Lay out the bare circuit board that flies a small quadcopter. Datum: its centre, nose at -y.

It hangs on four rubber grommets with a 2.5 mm bore, filled by the frame's post, a 3.5 mm neck and a 0.8 mm groove, on a 26 mm square turned 45 degrees, so 18.4 mm out on each axis. Round structure of 22.0 mm radius stands at x and y ±27.58, and the frame leaves 21.5 mm from the centre along each axis.

Motor leads, 0.6 mm thick, come up from below past the board's edge on the four diagonals, each pair to a two-pole 1.25 mm header. Three-pole headers serve the camera at the nose and a transmitter above. Two 1 mm power wires and three 0.6 mm receiver wires are soldered near the tail. An upright micro-USB socket, 2.5 mm thick, must be reached from below, where a cell cage fills 10.1 mm to each side of the centre. The processor is 7 mm square and sits in the middle.

Yearly need: 20,000.

The grommets' groove fixes the thickness at 0.8 mm, and FR4 is the normal laminate for it. The blank is routed and drilled.

The outline is a cross, 42.2 mm from end to end, with four scallops of 23.2 mm radius. That leaves 1.2 mm to the round structure, which lets the 0.6 mm motor leads through, and 0.4 mm to the frame at the four ends. The ends set how far the board can move on its grommets. 0.4 mm is enough, since the rubber between post and board is 0.5 mm thick and would have to be squeezed by 80% before the board touched. Corners are rounded to 1.5 mm.

Motor headers sit on the diagonals, 11.6 mm out, where their leads arrive, so no motor lead crosses the board's middle. Their pins take 0.5 mm holes. The camera header lies toward the nose, the other to the left.

Power wires get 1.15 mm holes and receiver wires 0.65 mm, in one row 13.2 mm toward the tail. The USB socket's slots are centred 13.2 mm to the right, which puts the socket nearly 2 mm outside the cell cage.

CAD program (FreeCAD, mm):

```python
"""Flight board."""

import math
import FreeCAD as App
import Part
from FreeCAD import Vector

X, Y, Z = Vector(1, 0, 0), Vector(0, 1, 0), Vector(0, 0, 1)

WHEELBASE = 78
HALF = WHEELBASE / 2 / math.sqrt(2)
ROTORS = {"front right": (225, 1, 87), "front left": (315, -1, 68), "rear left": (45, 1, 67), "rear right": (135, -1, 1)}
BEARINGS = [bearing for bearing, _, _ in ROTORS.values()]
HOLE_SQUARE = 26  # the flight board's standard hole square, set as a diamond
POST_AT = HOLE_SQUARE / math.sqrt(2)
DAMPER_NECK = 3.5
BOARD_T, BOARD_END, BOARD_SCALLOP_R, BOARD_CORNER = 0.8, 21.1, 23.2, 1.5
PITCH = 1.25
PIN_HOLE = 0.5
MOTOR_SOCKET_AT, CAMERA_SOCKET_Y, VIDEO_SOCKET_X, USB_X = 11.6, -12.4, 12.4, -13.2
USB_LEGS = [(-2.8, 1.075, 1.2), (2.8, 1.075, 1.2), (0, -1.075, 1.6)]  # x, y, length of the slot
POWER_PADS, POWER_HOLE = [(0.8, 13.2), (5.4, 13.2)], 1.15  # plus, minus
RADIO_PADS, RADIO_HOLE = [(-2.4 - 1.27 * k, 13.2) for k in range(3)], 0.65  # 5 V, ground, serial
POSTS = [(POST_AT, 0), (0, POST_AT), (-POST_AT, 0), (0, -POST_AT)]
MOTOR_SOCKETS = []
for bearing in BEARINGS:
    turn = App.Placement(Vector(), App.Rotation(Z, bearing))
    MOTOR_SOCKETS.append(turn * App.Placement(X * MOTOR_SOCKET_AT, App.Rotation(Z, -90)))
CAMERA_SOCKET = App.Placement(Y * CAMERA_SOCKET_Y, App.Rotation())
VIDEO_SOCKET = App.Placement(X * VIDEO_SOCKET_X, App.Rotation(Z, 90))
USB_PLACE = App.Placement(X * USB_X, App.Rotation(Z, 90) * App.Rotation(Y, 180))


def pins(poles):
    return [((k - (poles - 1) / 2) * PITCH, 0) for k in range(poles)]


def hole(x, y, d):
    return Part.makeCylinder(d / 2, BOARD_T + 2, Vector(x, y, -1))


def slot(x, y, length, width):
    """A slot through the board, long in y."""
    r, s = width / 2, (length - width) / 2
    a, b = Vector(x + r, y - s, -1), Vector(x + r, y + s, -1)
    c, d = Vector(x - r, y + s, -1), Vector(x - r, y - s, -1)
    outline = Part.Wire([
        Part.LineSegment(a, b).toShape(),
        Part.Arc(b, Vector(x, y + s + r, -1), c).toShape(),
        Part.LineSegment(c, d).toShape(),
        Part.Arc(d, Vector(x, y - s - r, -1), a).toShape(),
    ])
    return Part.Face(outline).extrude(Vector(0, 0, BOARD_T + 2))


def board_blank():
    blank = Part.makeBox(2 * BOARD_END, 2 * BOARD_END, BOARD_T, Vector(-BOARD_END, -BOARD_END, 0))
    scallops = [hole(x, y, 2 * BOARD_SCALLOP_R) for x in (-HALF, HALF) for y in (-HALF, HALF)]
    blank = blank.cut(scallops)
    corners = [e for e in blank.Edges if e.BoundBox.ZLength > BOARD_T / 2]
    return blank.makeFillet(BOARD_CORNER, corners)


holes = [hole(x, y, DAMPER_NECK) for x, y in POSTS]
for places, poles in ((MOTOR_SOCKETS, 2), ([CAMERA_SOCKET, VIDEO_SOCKET], 3)):
    for place in places:
        for x, y in pins(poles):
            p = place.multVec(Vector(x, y, 0))
            holes.append(hole(p.x, p.y, PIN_HOLE))
for places, d in ((POWER_PADS, POWER_HOLE), (RADIO_PADS, RADIO_HOLE)):
    for x, y in places:
        holes.append(hole(x, y, d))
for x, y, length in USB_LEGS:
    p = USB_PLACE.multVec(Vector(x, y, 0))
    holes.append(slot(p.x, p.y, length, PIN_HOLE))

board = board_blank().cut(holes)

result = board
Part.show(result)
```
